- Drives a finger joint's wheel and must hold that joint when the motor is off.
- Datum: Z is the worm's axis, and z = 0 is level with the wheel's axis, 9.5 mm away.
- Wheel: 20 teeth, module 0.6, 20° pressure angle, 5.5 mm wide, hardened steel.
- Above: a bronze bush, bored 3 mm, which may close by 0.025 mm when pressed in. Its thrust face is at z = 4.4 mm and its seat ends at 7.5 mm.
- Below: a bronze nut, bored 4 mm, with its thrust face at z = −5.9 mm.
- Motor: a flat tang 1.46 mm thick and 3.2 mm long, from z = −12.6 to −9.4 mm, its tip chamfered by 0.3 mm on both flat sides. It must carry no thrust.
- The worm enters from below through an 8.5 mm hole.
- Load: 0.35 N m from the motor; 9.5 N m held at the wheel, pushing the worm down. Greased.
- 1,800 a year.

Holding 9.5 N m at the wheel's 6 mm pitch radius pushes 1.6 kN along the worm. One start on a 7 mm pitch diameter gives a lead angle of 4.9°, shallow enough for friction to lock it. The thread is 8.32 mm across, so it still passes the 8.5 mm hole.

That force and a hardened wheel call for hard flanks: turned 16MnCr5, case-hardened to 62 HRC, ground on the journals and lapped on the thread. A phosphate coat holds grease while the two hard parts run in.

A 7 mm collar bears on the nut. Over its ring of about 24 mm², the hold gives 66 MPa. The upper journal is ground to 2.935 mm, which leaves 0.04 mm of play in the tightest bush.

The slot is 3.5 mm deep, so the tang has about 0.5 mm of room before it touches the floor, and no thrust reaches the motor. Its floor is a half round, because a square corner would start a crack under changing torque.

The part in build123d (millimetres):

```python
"""Worm."""

import math
from build123d import *

MODULE = 0.6
PRESSURE_ANGLE = 20
BACKLASH = 0.05
WORM_PITCH_D = 7
ADDENDUM, TIP_ROOM = 1.1 * MODULE, 0.25 * MODULE  # long teeth, of which two always carry
LEAD = math.pi * MODULE
WORM_D, WORM_ROOT_D = WORM_PITCH_D + 2 * ADDENDUM, WORM_PITCH_D - 2 * (ADDENDUM + TIP_ROOM)
WORM_L, WORM_NECK_D, WORM_END = 6.4, 5.3, -12.1
TANG_T = 1.5
TANG_SLOT = 3.5  # the depth of the worm's slot, whose floor is a half round against fatigue
RUNNING_PLAY = 0.04
END_PLAY = 0.05
BUSH_CLOSING = 0.025  # the most that a bush's bore loses as it is pressed in; it comes off the journal, with the running play
JOURNAL_UNDER = RUNNING_PLAY + BUSH_CLOSING
TOP_JOURNAL = 3
TOP_BUSH_Z = 4.4
TOP_SEAT_Z = 7.5
LOW_JOURNAL, THRUST_D, THRUST_T, THRUST_Z = 4, 7, 1.2, -5.9
LEAD_IN = 0.3
SUB = Mode.SUBTRACT


def outline(plane, *corners):
    """A polygon on the plane; a third number rounds that corner."""
    with BuildSketch(plane) as sketch:
        area = sum(a[0] * b[1] - a[1] * b[0] for a, b in zip(corners, corners[1:] + corners[:1]))
        Polygon(*[c[:2] for c in corners[:: 1 if area > 0 else -1]], align=None)
        for c in corners:
            if len(c) > 2:
                fillet(sketch.vertices().sort_by_distance((c[0], c[1], 0))[0], c[2])
    return sketch.sketch


def turned(*corners, mode=Mode.ADD):
    """Revolves (radius, z) corners about Z."""
    revolve(outline(Plane.XZ, *corners), Axis.Z, mode=mode)


def gap_width(d):
    """Width of the worm's groove at the diameter d."""
    return LEAD / 2 + BACKLASH + (d - WORM_PITCH_D) * math.tan(math.radians(PRESSURE_ANGLE))


def worm_profile(stock=0.0):
    """(radius, z) from the upper journal down, with the thrust collar under the thread; stock is left on journals and thrust faces for grinding."""
    top, low = (TOP_JOURNAL - JOURNAL_UNDER) / 2 + stock, (LOW_JOURNAL - RUNNING_PLAY) / 2 + stock
    end, shoulder, neck, collar = TOP_SEAT_Z - 0.5, TOP_BUSH_Z - END_PLAY + stock, WORM_NECK_D / 2, THRUST_Z + THRUST_T
    return [(top - 0.3 - stock, end), (top, end - 0.3 - stock), (top, shoulder), (neck, shoulder), (neck, WORM_L / 2),
            (WORM_D / 2, WORM_L / 2), (WORM_D / 2, -WORM_L / 2), (neck, -WORM_L / 2), (neck, collar), (THRUST_D / 2, collar),
            (THRUST_D / 2, THRUST_Z - stock), (low, THRUST_Z - stock), (low, WORM_END + 0.3 + stock), (low - 0.3 - stock, WORM_END)]


start, profile = -3 * LEAD, worm_profile()
corners = [(d / 2, start + side * gap_width(d) / 2) for d, side in ((WORM_ROOT_D, -1), (WORM_D + 0.2, -1), (WORM_D + 0.2, 1), (WORM_ROOT_D, 1))]
groove = Solid.sweep(outline(Plane.XZ, *corners).face(), Edge.make_helix(LEAD, LEAD, WORM_PITCH_D / 2, (0, 0, start)), is_frenet=True)
mouth = [(TANG_T / 2 + LEAD_IN, WORM_END), (TANG_T / 2, WORM_END + LEAD_IN)]
with BuildPart() as worm:
    turned((0, profile[0][1]), *profile[:9], (0, profile[8][1]))
    for turn in range(6):
        add(Pos(0, 0, turn * LEAD) * groove, mode=SUB)
    turned((0, profile[9][1]), *profile[9:], (0, WORM_END))
    with BuildSketch(Plane.YZ):
        with Locations((0, WORM_END)):
            SlotOverall(2 * TANG_SLOT, TANG_T, rotation=90)
        add(outline(Plane.XY, *mouth, *[(-y, z) for y, z in mouth[::-1]]))
    extrude(amount=3, both=True, mode=SUB)

result = worm.part
```
